Two round guide rods carry a small sprung carriage on a robot's forearm. Your piece holds them at each end, the same piece at both.

Height counts from the top of a 5 mm steel tray. The rods are 16 mm thick and 635 long with 1.6 mm chamfers, lie 17 mm high and are 38 apart. At each end the tray has two 5.5 mm holes, 12 apart across the track and central between the rods. The two pairs are 635 mm apart. The carriage, 66 mm wide, comes to rest against the piece 10 mm inside its hole line. A disc sweeps over everything at 32 mm.

Two springs push on one end with 70 N each. The rods must not rattle or work out, and their ends have no threads. That makes 3,000 pieces a year.

The forces are small, 140 N at most, so low cost and simple fitting decide. I saw the block from 20 × 30 mm flat bar of 6061, 66 mm long like the carriage is wide. The 20 mm side puts its face 10 mm from the hole line, and at 30 mm high it passes 2 mm under the disc.

The rods need no screws of their own. Each enters a blind hole of 16.1 mm, and its chamfer seats in the cone that the drill leaves. With a block at each end the rods are trapped lengthwise and centred, once the blocks are pushed together. On their hole lines they leave each rod 0.09 mm short of the cone at either end. The 5.5 mm holes let each block move 0.25 mm, so press both against the rods while the screws are tightened.

Two M5 threads, 13 deep, come up from below, 12 mm apart. A 16 mm screw through the 5 mm tray engages 11. All holes are made from two faces.

The model, in build123d:

```python
"""Rod block. Flat bar along Z, with Y upward; the tray's top is at Y = -15."""

from types import SimpleNamespace as Sizes
from build123d import *

PITCH = {3: 0.5, 4: 0.7, 5: 0.8, 6: 1, 8: 1.25, 10: 1.5, 12: 1.75, 16: 2}
CARBIDE_TIP, HSS_TIP = 0.18, 0.3  # length of a drill's point, in diameters
CENTRE = ((0, 0),)


def corners(w, h, centre=(0, 0)):
    return [(centre[0] + i * w / 2, centre[1] + j * h / 2) for i, j in ((-1, -1), (1, -1), (1, 1), (-1, 1))]


ROD_BLOCK = (20, 30)
TRACK_WIDE = 66
BLOCK_HOLES = [(0, -6), (0, 6)]
GUIDE_ROD, GUIDE_HIGH, GUIDE_SPAN = 16, 17, 38


def right(y, x=0, z=0):
    return Plane((x, y, z), (1, 0, 0), (0, -1, 0))


def front(x, y=0, z=0):
    return Plane((x, y, z), (0, 1, 0), (1, 0, 0))


def spun(at, profile, centre=(0, 0)):
    """A profile of (radius, height) revolved about the plane's normal."""
    face = Face(Wire.make_polygon([(r, 0, z) for r, z in profile]))
    return at.location * Pos(*centre) * Solid.revolve(face, 360, Axis.Z)


def outline(points):
    """A face from corners (x, y) or (x, y, radius)."""
    with BuildSketch() as shape:
        turn = sum(a[0] * b[1] - a[1] * b[0] for a, b in zip(points, [*points[1:], points[0]]))
        Polygon(*[p[:2] for p in points][:: 1 if turn > 0 else -1], align=None)
        for x, y, *radius in points:
            if radius:
                fillet(shape.vertices().sort_by_distance((x, y, 0))[0], radius[0])
    return shape.face()


FEATURES = []  # the features of the pieces built so far, with their sizes


def noted(kind, **sizes):
    FEATURES.append(Sizes(kind=kind, **sizes))


def cut(*tools):
    add(list(tools), mode=Mode.SUBTRACT)


def drilled(at, d, depth, points=CENTRE, ream=False, tip=CARBIDE_TIP):
    cut(*[spun(at, [(0, -depth - tip * d), (d / 2, -depth), (d / 2, 0), (0, 0)], p) for p in points])
    noted("ream" if ream else "drill", at=at, d=d, depth=depth, points=points)


def tapped(at, d, depth, points=CENTRE, pitch=None, drill=None, tip=CARBIDE_TIP):
    """A thread, and the tap drill's hole three pitches deeper or as deep as drill."""
    pitch = pitch or PITCH[d]
    core, drill = round(d - pitch, 2), drill or depth + 3 * pitch
    cut(*[spun(at, [(0, -drill - tip * core), (core / 2, -drill), (core / 2, -depth), (d / 2, -depth), (d / 2, 0), (0, 0)], p) for p in points])
    noted("tap", at=at, d=d, depth=depth, points=points, pitch=pitch, core=core, drill=drill)


def rod_places(high):
    return [(high, (TRACK_WIDE + side * GUIDE_SPAN) / 2) for side in (-1, 1)]


thick, high = ROD_BLOCK
with BuildPart() as block:
    extrude(outline(corners(thick, high)), TRACK_WIDE, (0, 0, 1))
    drilled(front(thick / 2), GUIDE_ROD + 0.1, thick / 2 - 0.9, rod_places(GUIDE_HIGH - high / 2), tip=HSS_TIP)  # the rods' chamfered ends seat in the drill's cone
    tapped(right(-high / 2, 0, TRACK_WIDE / 2), 5, 13, BLOCK_HOLES, tip=HSS_TIP)

result = block.part
```
